This cylinder raises the boom of a water-worked toy excavator; the child should see its piston travel. Datum: the axis of its pivot on the boom.

The boom holds it in two 3.28 mm bearings, which start 3.5 mm either side of the middle. Its walls stand at 7.3 mm. Beyond the pivot lies the boom's closed hollow, so the 4 × 2.6 mm hose must arrive from the front, square to the cylinder.

A rubber cap, 4.8 mm long and 11.7 mm over its ribs, runs in an 11.2 mm bore. Its face travels from 5.2 to 28.8 mm from the datum, with a 1.4 mm flange behind the cap. Two collar halves, 14 mm inside, clip over the open end. They have windows of 2.05 × 4.85 mm front and rear, and pockets 0.8 mm deep at both sides, in their joint. All lie 1.7 mm behind the mouth.

Expect 3.3 bar in play and 8.2 bar at worst. We need 60,000 yearly.

Clear polycarbonate shows the piston and carries the pressure. It is injection moulded over a polished core, and the bore has no draft, so the cap seals alike from end to end. The mouth lies 35.4 mm from the pivot, 0.4 mm beyond the flange at full travel.

The wall is 1.3 mm thick, which brings the barrel to 13.8 mm, inside both the collar and the boom's walls. At 8.2 bar the water pushes with 81 N. Each 3.2 mm trunnion takes half of that about 2.5 mm from its root, which gives some 33 MPa. To keep that distance short, the closed end narrows to a 6 mm neck between the bearings. In a plain corner at the root, with the 0.1 mm radius that a tool leaves there, the peak would be about 2.4 times as high, some 80 MPa, and polycarbonate yields at about 60. Each root therefore has a radius of 0.4 mm, which lowers the peak to some 54 MPa and fits in the 0.5 mm between neck and bearing.

The nozzle stands square to the barrel, since one in line would point into the closed boom. Two barbs of 3.6 mm hold the hose.

Two lugs, 1.2 mm high, fill the collar's windows. Two lower ones, of 0.65 mm, sit in its joint, so that a pull on the piston doesn't prise the halves apart.

The part in FreeCAD (millimetres):

```python
"""Boom barrel. The pivot's axis is Y, the mouth points to +X, and the brief's front is +Z."""

import math
import FreeCAD as App
import Part
from FreeCAD import Vector

RIB_DRAFT = 0.6
BORE_DRAFT = 0.55  # long pegs and journals taper so that their steel draws
LEAD = 0.3  # chamfer on pegs and at the mouths of holes
TRUNNION_D = 3.2
TRUNNION_L = 7.5
TRUNNION_ROOT = 0.4  # radius where a trunnion meets the neck; in a sharp corner polycarbonate would yield
BOOM_L = 171
STICK_RAM_PIN = (101.2, 33.5)
STICK_TAIL_PIN = (-25.5, 8.3)
STICK_TRAVEL = (-91.5, -37)


def turned(p, degrees):
    return App.Rotation(Vector(0, 0, 1), degrees).multVec(p)


def stick_ram(stick):
    return Vector(*STICK_RAM_PIN, 0), Vector(BOOM_L, 0, 0) + turned(Vector(*STICK_TAIL_PIN, 0), stick)


def span(ends):
    return (ends[1] - ends[0]).Length


SLAVE_BORE = 11.2
BARREL_WALL = 1.3
NECK_D = 6
MOUTH_LEAD = 0.5
HOSE_D = 4
NOZZLE_SEAT, NOZZLE_END, NOZZLE_TIP_D, NOZZLE_D, BARB_D, BARBS, PASSAGE_D = 4, 10, 2.5, 3.3, 3.6, (5.6, 7.8), 1.3  # for polyurethane tube 4 x 0.7, of 2.6 bore
SEAL_L = 4.8
FLANGE_T = 1.4
LUG = (1.8, 4.6)
LUG_AT = -1.7
LUG_H = 1.2
SIDE_LUG, SIDE_LUG_H = (1.8, 3.6), 0.65
SPARE = 0.4
START = 5.2
STROKE = span(stick_ram(STICK_TRAVEL[0])) - span(stick_ram(STICK_TRAVEL[1]))
TOP, SIDE, END = Vector(0, 0, 1), Vector(0, -1, 0), Vector(1, 0, 0)  # SIDE looks to the right, toward -y


def path(points):
    """Lines through (x, y), with an arc at each (x, y, radius)."""
    spots, edges, corners = [Vector(p[0], p[1], 0) for p in points], [], []
    for k, (p, here) in enumerate(zip(points, spots)):
        if len(p) < 3:
            corners.append([here])
            continue
        back = (spots[k - 1] - here).normalize()
        on = (spots[(k + 1) % len(spots)] - here).normalize()
        half, middle = back.getAngle(on) / 2, (back + on).normalize()
        corners.append([here + back * (p[2] / math.tan(half)),
                        here + middle * (p[2] * (1 / math.sin(half) - 1)),
                        here + on * (p[2] / math.tan(half))])
    for k, corner in enumerate(corners):
        if len(corner) == 3:
            edges.append(Part.Arc(*corner).toShape())
        edges.append(Part.LineSegment(corner[-1], corners[(k + 1) % len(corners)][0]).toShape())
    return Part.Wire(edges)


def round_body(profile, axis):
    """A profile of (radius, height) turned about the axis."""
    solid = Part.Face(path(profile)).revolve(Vector(0, 0, 0), Vector(0, 1, 0), 360)
    if solid.Volume < 0:
        solid.reverse()
    solid.Placement = App.Placement(Vector(0, 0, 0), App.Rotation(Vector(0, 1, 0), axis))
    return solid


def narrowing(length):
    """A long peg has draft."""
    return length * math.tan(math.radians(BORE_DRAFT))


def bore_profile(end):
    """Without draft, so that the seal is squeezed alike all the way."""
    r = SLAVE_BORE / 2
    return [(0, START), (r, START), (r, end - 1.4), (r + MOUTH_LEAD, end), (0, end)]


def nozzle_profile():
    """A shoulder for the hose to stop on, two barbs, and a tip that is thinner than the hose's bore."""
    (first, second), shank, barb = BARBS, NOZZLE_D / 2, BARB_D / 2
    return [(0, 0), (HOSE_D / 2, 0), (HOSE_D / 2, NOZZLE_SEAT), (shank, NOZZLE_SEAT), (shank, first), (barb, first), (barb, first + 0.3), (shank, second - 0.6), (shank, second),
            (barb, second), (barb, second + 0.3), (NOZZLE_TIP_D / 2, NOZZLE_END), (0, NOZZLE_END)]


def make_boom_barrel():
    """Two lugs stand in the collar's windows; two more in its joint keep the piston from prising the halves apart."""
    r, neck = SLAVE_BORE / 2 + BARREL_WALL, NECK_D / 2
    end = START + SEAL_L + FLANGE_T + STROKE + SPARE
    body = round_body([(0, -2.9), (neck, -2.5, 1), (neck, START - 1.7), (r, START - 1.2, 1.2), (r, end), (0, end)], END)

    crown = neck - 0.02  # the radius at a trunnion's root starts just inside the neck, and so runs out into it
    root, rim = TRUNNION_D / 2 - narrowing(crown), TRUNNION_ROOT + 0.05
    tip = TRUNNION_D / 2 - narrowing(TRUNNION_L)
    trunnion = [(0, 0), (TRUNNION_D / 2 + rim, 0), (root + rim, crown), (root, crown, TRUNNION_ROOT),
                (tip, TRUNNION_L - LEAD), (tip - LEAD, TRUNNION_L), (0, TRUNNION_L)]
    trunnions = [round_body(trunnion, SIDE), round_body(trunnion, -SIDE)]

    length, width = LUG
    reach = r + LUG_H
    lugs = Part.makeBox(length, width, 2 * reach, Vector(end + LUG_AT - length / 2, -width / 2, -reach))
    length, width = SIDE_LUG
    reach = r + SIDE_LUG_H
    side_lugs = Part.makeBox(length, 2 * reach, width, Vector(end + LUG_AT - length / 2, -reach, -width / 2))

    nozzle = round_body(nozzle_profile(), TOP)
    body = body.multiFuse(trunnions + [lugs, side_lugs, nozzle]).removeSplitter()

    # The bore with its passage, and the hole in the nozzle
    bore = round_body(bore_profile(end), END)
    passage_r, passage_l = (PASSAGE_D + 1) / 2, START + 1
    passage = Part.makeCone(passage_r, passage_r - passage_l * math.tan(math.radians(RIB_DRAFT)), passage_l,
                            Vector(START, 0, 0), Vector(-1, 0, 0))
    hole = Part.makeCylinder(PASSAGE_D / 2, NOZZLE_END)
    return body.cut(bore).cut(passage).cut(hole).removeSplitter()


result = make_boom_barrel()
Part.show(result)
```
